A laboratory robot has a carriage that a toothed belt draws along a 505 mm wide housing. This part spans the housing and carries the belt's motor and idler.

Datum: x from the housing's middle, y from the front panel, z from the fixing holes in the cheeks.

- Cheeks at x = ±252.5, each with M4 threads at y = 76 and 108, z = 0.
- Stepper motor below, shaft up, at x = -214, y = 59.7. Mounting face at z = -14; four M4 screws on a 47.14 mm square; pilot 38.1 mm.
- Idler at x = 236, y = 59.7, on a 12 mm post. The post stands on a slider that bears from below at z = -14 and must move ±3 mm in x. Two M4 screws lock it from above, 18 mm behind the post, at x = 216 and 236.
- Cable clamp on top: M3 screws at x = 6, y = 99.5 and 134.5.
- The carriage passes at z = -6, from y = 12 to 50.
- Room: y from 12 to 148, down to z = -36.
- Belt force 65 N at stall.
- The housing holds 230 V; the shelf is earthed through its screws into the cheeks.
- Dry interior; 150 a year.

The shelf has to hold two belt wheels 450 mm apart in one plane and leave the carriage free above it. A flat sheet does this, so I cut it by laser from 2 mm DC01 steel and fold it. All holes and slots come from the same cut, which keeps motor and idler in line.

A bare 2 mm sheet over 505 mm would sag by about 1 mm under its own weight, and the belt's pull above it would bend it further. The long edges are therefore folded down to 20 mm overall, where there is room; folded up, the front one would be in the carriage's way. At each end a tab is folded up to meet the cheek's two threads.

The top face lies at z = -12, 6 mm below the carriage. The motor's pilot has a 38.4 mm hole. The idler's post passes a slot 12.5 mm wide with 6 mm of travel, and the locking screws have parallel slots of the same travel, so the belt is tensioned and locked from above. Powder coating protects the steel. The seats of the four cheek screws, on the tabs' inner faces, are masked and stay bare, because the shelf is earthed through them.

CAD program (CadQuery, mm):

```python
"""Drive shelf. Here z runs from the housing's underside, 129 mm below the fixing holes in the cheeks."""

import cadquery as cq

CLEAR = {2: 2.4, 2.5: 2.9, 3: 3.4, 4: 4.5, 5: 5.5, 6: 6.6}
STEEL_T = 2
WIDTH = 535
CHEEK_T = 15
INNER = WIDTH / 2 - CHEEK_T
SHELF_SCREWS = [(y, 129) for y in (76, 108)]
BELT_BACK = 6.74
MOTOR_57 = dict(side=56.4, length=41, pitch=47.14, pilot=38.1, boss=1.6, shaft=6.35, reach=21, corner=4)  # NEMA 23
SHELF_Y, SHELF_Z, SHELF_TAB = (16, 146), 117, (64, 120)
X_MOTOR_X = -214
X_IDLER_X = 236
X_PAD_Y = 53
IDLER_POST_D = 12
SLIDER_SCREWS = [(-20, 18), (0, 18)]
SLIDER_TRAVEL = 6
LANE_Y = 117
LEAD_CLAMP_X = 6
LEAD_CLAMP_SCREW = 17.5
X_BELT_Y = X_PAD_Y + BELT_BACK
SIDES = (-1, 1)


def channel(plane, low, high, web, tip, t):
    """The outline of a sheet bent into a channel, its outer faces at low, high and web, its flanges ending at tip."""
    s = t if tip > web else -t
    bend = web + 2 * s
    return (
        plane.moveTo(low, tip)
        .lineTo(low, bend)
        .tangentArcPoint((low + 2 * t, web), relative=False)
        .lineTo(high - 2 * t, web)
        .tangentArcPoint((high, bend), relative=False)
        .lineTo(high, tip)
        .lineTo(high - t, tip)
        .lineTo(high - t, bend)
        .tangentArcPoint((high - 2 * t, web + s), relative=False)
        .lineTo(low + 2 * t, web + s)
        .tangentArcPoint((low + t, bend), relative=False)
        .lineTo(low + t, tip)
        .close()
    )


t, edge, top = STEEL_T, INNER - 2 * STEEL_T, SHELF_Z
front, rear = SHELF_Y[0] + 2 * t, SHELF_Y[1] - 2 * t

plate = cq.Workplane("XY", origin=(0, (front + rear) / 2, top - t)).rect(2 * edge, rear - front).extrude(t)
flanges = channel(cq.Workplane("YZ"), *SHELF_Y, top, top - 20, t).extrude(edge - 6, both=True)
tabs = channel(
    cq.Workplane("XZ", origin=(0, SHELF_TAB[1], 0)), -INNER, INNER, top - t, top + 20, t
).extrude(SHELF_TAB[1] - SHELF_TAB[0])
part = plate.union(flanges).union(tabs)

side_face = cq.Workplane("YZ", origin=(INNER, 0, 0))
top_face = cq.Workplane("XY", origin=(0, 0, top))

part = part.copyWorkplane(side_face).pushPoints(SHELF_SCREWS).hole(CLEAR[4])
part = (
    part.copyWorkplane(top_face)
    .pushPoints([(X_MOTOR_X, X_BELT_Y)])
    .hole(MOTOR_57["pilot"] + 0.3)
    .pushPoints([
        (X_MOTOR_X + a * MOTOR_57["pitch"] / 2, X_BELT_Y + b * MOTOR_57["pitch"] / 2)
        for a in SIDES for b in SIDES
    ])
    .hole(CLEAR[4])
    .pushPoints([(X_IDLER_X, X_BELT_Y)])
    .slot2D(SLIDER_TRAVEL + IDLER_POST_D + 0.5, IDLER_POST_D + 0.5)
    .cutBlind(-t)
    .pushPoints([(X_IDLER_X + a, X_BELT_Y + b) for a, b in SLIDER_SCREWS])
    .slot2D(SLIDER_TRAVEL + CLEAR[4], CLEAR[4])
    .cutBlind(-t)
    .pushPoints([(LEAD_CLAMP_X, LANE_Y + s * LEAD_CLAMP_SCREW) for s in SIDES])
    .hole(CLEAR[3])
)

result = part
```
